Two small slides on a welding head are each moved by a motor pinion. We want one rack that serves both.

The pinion has 20 teeth of module 0.8 at 20° and a 7 mm face. Its axis lies 15.2 mm above the surface that the rack is screwed to. The strokes are 51 and 66 mm, centred on the rack's middle. Force at the teeth is up to 105 N. At mid stroke a pinion tooth points straight at the rack.

The mounting surface has M3 threads 45.5 mm either side of the middle. One rack lies along an 8 mm wide ledge and the other on a 9 mm rib. Button heads may stand above the rack, but the pinion must miss them. Some spatter and dust reach the teeth. Yearly need: 200.

The axis height sets the section: 15.2 less the pinion's 8 mm pitch radius puts the pitch line at 7.2, and one module above it the top at 8. So it is cut from 8 mm square bar, which also suits the ledge and covers the 7 mm pinion.

The longer stroke needs 33 mm each way plus √(8.8² − 7.2²) = 5.1 mm, as the pinion's tips dip below the rack's top that far to each side: 38.1 mm. Thirty-one gaps at 2.513 mm, with a gap in the middle for the pinion's tooth, put the last one's centre at 37.7 mm and its outer edge at 38.6 mm, so none can be left out. The ends stay plain for the screws. At full stroke the pinion's tips pass the button heads by about 3 mm. A length of 100 mm leaves 4.5 mm beyond each hole's centre.

Tooth stress is only about 105 / (7 × 0.8 × 0.45) = 42 MPa. The quenched and tempered 42CrMo4 is there against wear from grit. The bar is sawn, drilled, and toothed on a rack mill.

The part in CadQuery (millimetres):

```python
"""Rack. Along x, its back on z = 0, a gap in the middle."""

import math
import cadquery as cq

CLEAR = {3: 3.4, 4: 4.5, 5: 5.5, 6: 6.6}
BACKLASH = 0.06
SLIDE_MODULE = 0.8
RACK, RACK_L, RACK_GAPS, RACK_HOLE = 8, 100, 31, 45.5
RACK_PITCH = math.pi * SLIDE_MODULE

slope, depth = math.tan(math.radians(20)), 2.25 * SLIDE_MODULE
top = (RACK_PITCH / 2 + BACKLASH) / 2 + SLIDE_MODULE * slope
gaps = (
    cq.Sketch()
    .rarray(RACK_PITCH, 1, RACK_GAPS, 1)
    .polygon([
        (-top, RACK),
        (depth * slope - top, RACK - depth),
        (top - depth * slope, RACK - depth),
        (top, RACK),
        (-top, RACK),
    ])
)
rack = (
    cq.Workplane("XY")
    .box(RACK_L, RACK, RACK, centered=(True, True, False))
    .cut(cq.Workplane("XZ").placeSketch(gaps).extrude(RACK, both=True))
    .copyWorkplane(cq.Workplane("XY", origin=(0, 0, RACK)))
    .pushPoints([(s * RACK_HOLE, 0) for s in (-1, 1)])
    .hole(CLEAR[3])
)

result = rack
```
